One per car, 60 a year: the bracket that holds the motor and one end of the gear shaft in a 1/10 car. Zero is the ground under the car's middle; x left, y rearward, z up.

- Motor: 36 × 50 mm, ahead of y 27, axis at x -24.5, z 33. It has a 13 mm pilot and two M3 holes 25 mm apart, one above the other. Its face may reach 80 °C.
- Its screws clamp through a 32 mm round plate at y 32.
- Gear shaft: axis x 0, z 33, in a 5 × 11 × 4 mm bearing at y 28 to 32. The module 1 gears need their mesh adjusted; they push apart and round with 31 N.
- Gear covers: seat at y 30.5, screws at (x, z) 20, 17; 0, 58.5; -41.5, 17; -17, 53.5.
- Floor: z 12, screws at x -47.5, -3 and 12, y 22.
- Decks: rest at z 65, screws at x ±6, y 18 and 25.5.

Gear mesh depends on the distance between motor and shaft, so both sit in the same wall. Slots let the motor move 0.8 mm sideways to set it.

At 80 °C PETG would soften and let the mesh drift. PA12, powder-printed, stays firm there, and the clamp plate spreads the screws' force.

The wall is 3.5 mm thick and grows to 5 mm round the gears. This raised pad also locates the covers. The bearing seat is reamed from the gear side and ends in a 1 mm lip that touches only the outer ring.

A foot 13.5 mm deep and 10 mm high runs along the floor and takes the three screws. It is hollowed to 37.4 mm diameter, so the can hangs free at both ends of that adjustment.

On top, a block 24 mm wide and 17.5 mm long gives the decks a flat seat and depth for their four screws.

CAD program (build123d, mm):

```python
"""Motor mount."""

from build123d import *

WHEELBASE_STEP = 7.5  # each axle moves one hole in or out, for 245 to 275 mm
TYRE_D = 66
AXLE_Z = TYRE_D / 2
BELLY = 8  # ground clearance
PILOT = 2.4  # for 3 mm thread-forming screws
PILOT_DEEP = 10
CLEAR = 3.3  # for 3 mm screws
LEAD_IN = 0.4
MR115 = (5, 11, 4, 6.9)
SEAT_LIP = 9.2  # touches the outer ring only
SPUR_MODULE = 1
PINION_TEETH = 13
SPUR_TEETH = 36
GEAR_CENTRES = SPUR_MODULE * (PINION_TEETH + SPUR_TEETH) / 2
COVER_TOP = 65
DECK_HALF = 12
FLOOR_T = 4
FLOOR_TOP = BELLY + FLOOR_T
MOTOR_D = 36  # 540/3650 motor face: 13 mm pilot, two M3 on 25 mm, 3.175 mm shaft
MOTOR_PILOT = 13
MOTOR_HOLES = 25
MOTOR_Y = 27
MOUNT_FACE = 30.5
MOUNT_PAD = 32
MOUNT_X = (-51.5, 24)
MOUNT_FOOT_TOP = 22
MESH_SLOT = 0.8
CASE_EARS = [(20, 17), (0, 58.5), (-41.5, 17), (-17, 53.5)]  # two for the gear cover, two for the pinion cover
MOUNT_SCREWS = [(-47.5, 22), (-3, 22), (12, 22)]
DECK_JOINT = 21.75
RISER_SCREWS = [(x * DECK_HALF / 2, DECK_JOINT + y * WHEELBASE_STEP / 2) for x in (-1, 1) for y in (-1, 1)]
Y = Vector(0, 1, 0)
Z = Vector(0, 0, 1)
UP = (Align.CENTER, Align.CENTER, Align.MIN)
CUT = Mode.SUBTRACT


def block(xs, ys, zs, mode=Mode.ADD):
    """A box between two values on each axis."""
    with Locations((sum(xs) / 2, sum(ys) / 2, sum(zs) / 2)):
        Box(abs(xs[1] - xs[0]), abs(ys[1] - ys[0]), abs(zs[1] - zs[0]), mode=mode)


def boss(start, way, d, length, mode=Mode.ADD):
    """A cylinder from a point along a direction."""
    with Locations(Plane(start, z_dir=way)):
        Cylinder(d / 2, length, align=UP, mode=mode)


def hole(start, way, d, depth, mouth=0):
    """A hole, with a 90 degree countersink or lead-in that is `mouth` across."""
    boss(start, way, d, depth, CUT)
    if mouth:
        with Locations(Plane(start, z_dir=way)):
            Cone(mouth / 2, d / 2, (mouth - d) / 2, align=UP, mode=CUT)


def outline(plane, points, radius=0):
    """A polygon on a plane, its corners rounded."""
    with BuildSketch(plane) as sketch:
        with BuildLine():
            Polyline(*points, close=True)
        make_face()
        if radius:
            fillet(sketch.vertices(), radius)
    return sketch.sketch


def across(y):
    """The x-z plane at y; it extrudes toward -y."""
    return Plane.XZ.offset(-y)


def gear_outline(y, grow):
    """Round the spur and the motor's pinion and screws, `grow` larger than the room they need."""
    with BuildSketch(across(y)) as sketch:
        for x, r in ((0, 19.6), (-GEAR_CENTRES, 16.6)):
            with Locations((x, AXLE_Z)):
                Circle(r + grow)
    return sketch.sketch


back, (right, left) = MOTOR_Y - 10, MOUNT_X
with BuildPart() as mount:
    extrude(outline(across(MOUNT_FACE), [(right, FLOOR_TOP), (left, FLOOR_TOP), (left, 38), (DECK_HALF, 56), (DECK_HALF, COVER_TOP), (-DECK_HALF, COVER_TOP), (-38, 49), (-44, 38), (right, MOUNT_FOOT_TOP)]),
            MOUNT_FACE - MOTOR_Y, dir=-Y)
    block(MOUNT_X, (back, MOUNT_FACE), (FLOOR_TOP, MOUNT_FOOT_TOP))
    block((-DECK_HALF, DECK_HALF), (2 * DECK_JOINT - MOUNT_FACE, MOUNT_FACE), (COVER_TOP - 10, COVER_TOP))
    boss((CASE_EARS[3][0], MOUNT_FACE, CASE_EARS[3][1]), -Y, 7, 10)
    extrude(gear_outline(MOUNT_PAD, -0.15), MOUNT_PAD - MOUNT_FACE, dir=-Y)  # register for the gear cover
    hole((-GEAR_CENTRES, MOTOR_Y, AXLE_Z), -Y, MOTOR_D + 1.4, 20)
    with BuildSketch(across(MOUNT_PAD)):  # slots set the mesh
        with Locations((-GEAR_CENTRES, AXLE_Z)):
            SlotCenterToCenter(MESH_SLOT, MOTOR_PILOT + 0.2)
            with Locations((0, MOTOR_HOLES / 2), (0, -MOTOR_HOLES / 2)):
                SlotCenterToCenter(MESH_SLOT, CLEAR)
    extrude(amount=MOUNT_PAD - MOTOR_Y, dir=-Y, mode=CUT)
    hole((0, MOUNT_PAD, AXLE_Z), -Y, MR115[1], MR115[2], MR115[1] + 2 * LEAD_IN)
    hole((0, MOUNT_PAD, AXLE_Z), -Y, SEAT_LIP, MOUNT_PAD - MOTOR_Y)
    for x, z in CASE_EARS:
        hole((x, MOUNT_FACE, z), -Y, PILOT, 8.5)
    for x, y in MOUNT_SCREWS:
        hole((x, y, FLOOR_TOP), Z, PILOT, PILOT_DEEP)
    for x, y in RISER_SCREWS:
        hole((x, y, COVER_TOP), -Z, PILOT, PILOT_DEEP)

result = mount.part
```
